The current of a toy's three AA cells returns to the battery bay here, from a wire 0.9 mm thick to the minus end of a lower cell. Positions are from the point midway between the two lower cells' axes, on the bay's rear wall. A coil spring of 3.6 mm outside and 2.8 mm inside diameter presses the cell, centred 9.15 mm to the side. The plastic wall offers a slot 0.45 mm deep, from -3.45 to 5.25 mm in height, which ends 12.25 mm out. A notch beside the middle, from 1.95 to 5.25 mm in height and 0.75 mm wide, leads through the 1.3 mm wall to the soldering side. A neighbouring contact begins 1.5 mm across the middle, and reaches over to this side from 9 mm up. The current is 0.54 A, or 1.4 A at worst. One goes into each of 200,000 toys a year.

The wire has to be soldered outside the bay, away from the cell, so the contact needs a pad inside and a tab through the wall. One stamping of 0.3 mm mild steel, nickel-plated for solder and clean contact, does both with a single bend.

The pad is 10.7 × 8.6 mm and lies flat in its slot. A barb on each edge adds 0.1 mm, enough to bite into the plastic. A pressed cone, 0.4 mm high and 2.6 mm across its base, centres the spring while it is soldered on.

From the pad's upper inner corner a strip 3.2 mm wide runs toward the middle and bends back through the notch, with an inside radius equal to its thickness. The tab reaches 4.2 mm behind the pad, so 2.9 mm stands clear of the wall. Its 1 mm hole takes the wire's end and holds it for soldering.

The model, in FreeCAD:

```python
"""Minus contact."""

import math
import FreeCAD as App
import Part
from FreeCAD import Vector

STRIP = 0.3
LOWER_PAD = (1.5, 12.2, -3.4, 5.2)
PAD_BARB = (1.2, 0.1)  # length and height; one on each edge of a lower pad bites into its slot
SOLDER_TAB, TAB_EDGE, TAB_HOLE = (3.2, 4.2), -0.1, (1, 1.6)  # width and length; its outer face; its hole, and how far that is from the tip
SPRING_SEAT_D = 1.8
DIMPLE_HIGH = 0.4
SPRING_Z = 9.15  # the lower springs stand so far out on their cells' minus faces that the upper cell passes between them


def post(at, d, z0, z1, draft):
    """Round, d across at z0, and wider by the draft toward z1."""
    high = abs(z1 - z0)
    return Part.makeCone(d / 2, d / 2 + draft * high, high, Vector(*at, z0), Vector(0, 0, z1 - z0))


MINUS_END = [((-SPRING_Z, 0), SPRING_SEAT_D)]


def barbed_end():
    """The outer end of a lower pad, which goes into its slot first."""
    (_, x1, y0, y1), (long, high) = LOWER_PAD, PAD_BARB
    edge = [(x1 - long - 1.2, 0, 0), (x1 - long - 1, high, 0), (x1 - 1, 0, 0), (x1, 0, 0.6)]
    return [(x, y0 - out, r) for x, out, r in edge] + [(x, y1 + out, r) for x, out, r in edge[::-1]]


def end_outline(tip):
    """An end contact in the flat, with its solder tab as far as tip."""
    (x0, _, y0, y1), wide = LOWER_PAD, SOLDER_TAB[0]
    return [(-x0, y0, 0.4), (-x0, y1 - wide, 0.4), (tip, y1 - wide, 0), (tip, y1, 0), *((-x, y, r) for x, y, r in barbed_end()[::-1])]


def end_plate():
    y1, (wide, long), edge = LOWER_PAD[3], SOLDER_TAB, TAB_EDGE
    bend = edge - 2 * STRIP

    corners = end_outline(bend)
    points = [Vector(x, y, 0) for x, y, _ in corners]
    plate = Part.Face(Part.makePolygon(points + points[:1])).extrude(Vector(0, 0, STRIP))
    for x, y, r in corners:
        if r:
            middle = Vector(x, y, STRIP / 2)
            plate = plate.makeFillet(r, [e for e in plate.Edges if e.CenterOfMass.distanceToPoint(middle) < 1e-4])

    # the solder tab and its bend, in profile
    k = math.sqrt(0.5)
    a = Vector(bend, y1, STRIP)
    b = Vector(edge, y1, -STRIP)
    c = Vector(edge, y1, -long)
    d = Vector(edge - STRIP, y1, -long)
    e = Vector(edge - STRIP, y1, -STRIP)
    f = Vector(bend, y1, 0)
    outer = Vector(bend + 2 * STRIP * k, y1, -STRIP + 2 * STRIP * k)
    inner = Vector(bend + STRIP * k, y1, -STRIP + STRIP * k)
    profile = Part.Wire([
        Part.Arc(a, outer, b).toShape(),
        Part.makeLine(b, c),
        Part.makeLine(c, d),
        Part.makeLine(d, e),
        Part.Arc(e, inner, f).toShape(),
        Part.makeLine(f, a),
    ])
    tab = Part.Face(profile).extrude(Vector(0, -wide, 0))
    hole = Part.makeCylinder(TAB_HOLE[0] / 2, 2, Vector(edge - 1, y1 - wide / 2, TAB_HOLE[1] - long), Vector(1, 0, 0))
    return plate.fuse(tab.cut(hole)).removeSplitter()


plate = end_plate()
dimples = MINUS_END

contact = plate.fuse([post(at, d, STRIP + DIMPLE_HIGH, STRIP, 1) for at, d in dimples])
contact = contact.cut([post(at, d, DIMPLE_HIGH, 0, 1) for at, d in dimples])

result = contact.removeSplitter()
Part.show(result)
```
